A robot joint is hollow, and its cables need a smooth way through the spinning motor shaft. This part gives them that way, and also carries the joint's angle disc from the output side to the rear. Distances run from its front end.

- Output flange: 18.5 mm bore from 0 to 7, which must hold the part fast.
- Motor shaft: 21 mm bore, turning round the part at up to 2,525 rpm.
- Rear bearing in that shaft: 18 mm bore, from 113 to 117; the part slides into it at assembly.
- Angle disc: 18 mm bore, starting at 121.2, with an inner lip that stops at 124.6. Its M2 set screw presses inward at 123.2.
- A rubber grommet made for a 15.9 mm hole plugs the front mouth.

The load is the 60 g disc and bearing drag. The cables twist 175° each way inside. The yearly need is 1,500.

The grommet asks for a bore near 15.9 mm and the shaft leaves 21 mm outside, so only a thin tube fits. Stainless tube of 19.05 × 1.6 mm gives a 15.85 bore and clears the spinning shaft by almost 1 mm all round. It needs no plating that would alter the fits.

The tube is cut to 124.6 mm and turned at both ends. The front 7 mm is 18.54 across, 0.04 over the flange's bore, for a press fit. The rear is 17.99, so bearing and disc slide on, and 1.07 mm of wall remains there. The middle stays at stock size.

A flat, 0.25 mm deep, is milled over the last 3.4 mm. The disc's set screw bears on it, so the disc can't creep round and lose the joint's zero. The bore's edges are broken where the cables pass.

The part in FreeCAD (millimetres):

```python
"""Large cable tube. Its z is the joint's axis, with the rear toward +z; the front end, from which the brief measures, lies at z = -79.5."""

import FreeCAD as App
import Part
from FreeCAD import Vector

CLOSE = 0.01  # play of the tube's rear end in its bearing and disc, on the diameter
BREAK = 0.3  # broken edge
LEAD_IN = 0.5  # chamfer of bores and spigots

nose = 66  # housing's end at the output
seam = 8.5
reach = 5
clip = 1.5  # DIN 471
seal_w = 4  # lip seals
back_wall = 8
stack = 23
stack_z = -15
tube_tight = 0.04  # interference of the cable tube
clutch_fitted = 1  # the disc spring that presses the friction washers
tube_d = 19.05  # cable tube
tube_wall = 1.6
tube_seat = 18.5
tube_journal = 18  # its rear bearing
tube_bearing_w = 4

BOARD = 1.6
STAR = 1.9
STAR_LIFT = 4.1
FRICTION = 1
DISC = 4
DISC_LIP = 0.6
TUBE_FLAT = 0.25
READ_CHIP = 0.9
READ_GAP = 0.4

# the levels along the axis that follow from the sizes
face_z = -nose - seam - reach
tip_seal_z = -nose - 1.5 - seal_w
tube_z = tip_seal_z - 1
stack_top = stack_z + stack
wall_z = stack_top + back_wall
back_z = wall_z + back_wall
star_z = back_z + STAR_LIFT
clutch_spring_z = star_z + STAR + FRICTION
rear_clip_z = clutch_spring_z + clutch_fitted
motor_disc_z = rear_clip_z + clip
shaft_end = motor_disc_z + DISC
tube_bearing_z = shaft_end - tube_bearing_w
reader_z = shaft_end + READ_GAP + READ_CHIP
output_disc_z = reader_z + BOARD + READ_CHIP + READ_GAP
tube_end = output_disc_z + DISC - DISC_LIP
tube_bore = tube_d - 2 * tube_wall
tube_flat = tube_journal / 2 - TUBE_FLAT


def chamfered(corners):
    """An outline from corners (r, z), or (r, z, chamfer)."""
    points = []
    for k, corner in enumerate(corners):
        here = Vector(corner[0], 0, corner[1])
        if len(corner) == 2:
            points.append(here)
        else:
            for other in (corners[k - 1], corners[(k + 1) % len(corners)]):
                along = Vector(other[0], 0, other[1]) - here
                along.normalize()
                points.append(here + along * corner[2])
    return points


def turn(corners):
    """Revolves a half section about the z axis."""
    points = chamfered(corners)
    half = Part.Face(Part.makePolygon(points + [points[0]]))
    return half.revolve(Vector(0, 0, 0), Vector(0, 0, 1), 360)


def cable_tube_corners():
    """Pressed into the output flange; its rear end slides into a bearing in the motor shaft, and the output disc sits on its end face."""
    bore, r, front, rear = tube_bore / 2, tube_d / 2, (tube_seat + tube_tight) / 2, (tube_journal - CLOSE) / 2
    return [(bore, face_z, BREAK), (front, face_z, BREAK), (front, tube_z), (r, tube_z + LEAD_IN), (r, tube_bearing_z - 2),
            (rear, tube_bearing_z - 1), (rear, tube_end, BREAK), (bore, tube_end, 0.2)]


tube = turn(cable_tube_corners())
flat = Part.makeBox(4, tube_d, DISC, Vector(tube_flat, -tube_d / 2, output_disc_z))  # flat for the disc's set screw

result = tube.cut(flat)
Part.show(result)
```
